A floating rover's hull is closed by a flat 3 mm aluminium deck, which is lifted off for repairs. This part keeps the water out between them.
- It lies in a rebate of 146.6 x 242.6 mm with 3 mm corners.
- The hull's opening inside is 135 x 231, centred. It steps inward round eleven screw bosses of 14 diameter.
- From the centre, the bosses are at x = ±67.5 with y = ±115.5, -73, 7 and 53, and one at (0, -115.5).
- On each boss stands a round stop, 7 across and 2 high. The deck lands on these.
- The printed ledge is slightly uneven.
- Splashing and shallow water, with sewage. 80 a year.

The deck always stops 2 mm above the ledge, so the seal has to fill that gap at a low force. Solid rubber would push many times harder on the deck between its screws. Closed-cell sponge, 3 mm thick, is squeezed by a third, follows an uneven ledge and soaks up hardly any water.

It is laser-cut from sheet in one piece, so there are no joints at the corners. The outline is 146 x 242, which drops into the rebate with 0.3 all round. The strip is 5.5 wide and swells round each boss. Holes of 7.2 let the stops through, so that metal lands on plastic and not on foam. That leaves 1.9 of sponge outside each hole, which keeps water from the screw, and 3.4 inside it, which keeps water that creeps past the screw's head out of the hull.

CAD program (CadQuery, mm):

```python
"""Deck gasket."""

import cadquery as cq

LEDGE = 5.5
LEDGE_BOSS_R = 7
DECK_W, DECK_L, DECK_R = 146, 242, 3
GASKET_T = 3
STOP_D = 7
PAN_Y = -33
RIM_X, RIM_Y = DECK_W / 2 - LEDGE, DECK_L / 2 - LEDGE
DECK_SCREWS = [(s * RIM_X, y) for s in (1, -1) for y in (-RIM_Y, PAN_Y - 40, PAN_Y + 40, 53, RIM_Y)] + [(0, -RIM_Y)]


def hatch_outline():
    """The opening under the deck, which goes round the screw bosses."""
    return (
        cq.Sketch()
        .rect(2 * RIM_X, 2 * RIM_Y)
        .push(DECK_SCREWS)
        .circle(LEDGE_BOSS_R, mode="s")
        .reset()
    )


hatch = cq.Workplane("XY").placeSketch(hatch_outline()).extrude(GASKET_T)

gasket = (
    cq.Workplane("XY")
    .box(DECK_W, DECK_L, GASKET_T, centered=(True, True, False))
    .edges("|Z")
    .fillet(DECK_R)
    .cut(hatch)
    .faces(">Z")
    .workplane(origin=(0, 0, GASKET_T))
    .pushPoints(DECK_SCREWS)
    .hole(STOP_D + 2 * 0.1)
)

result = gasket
```
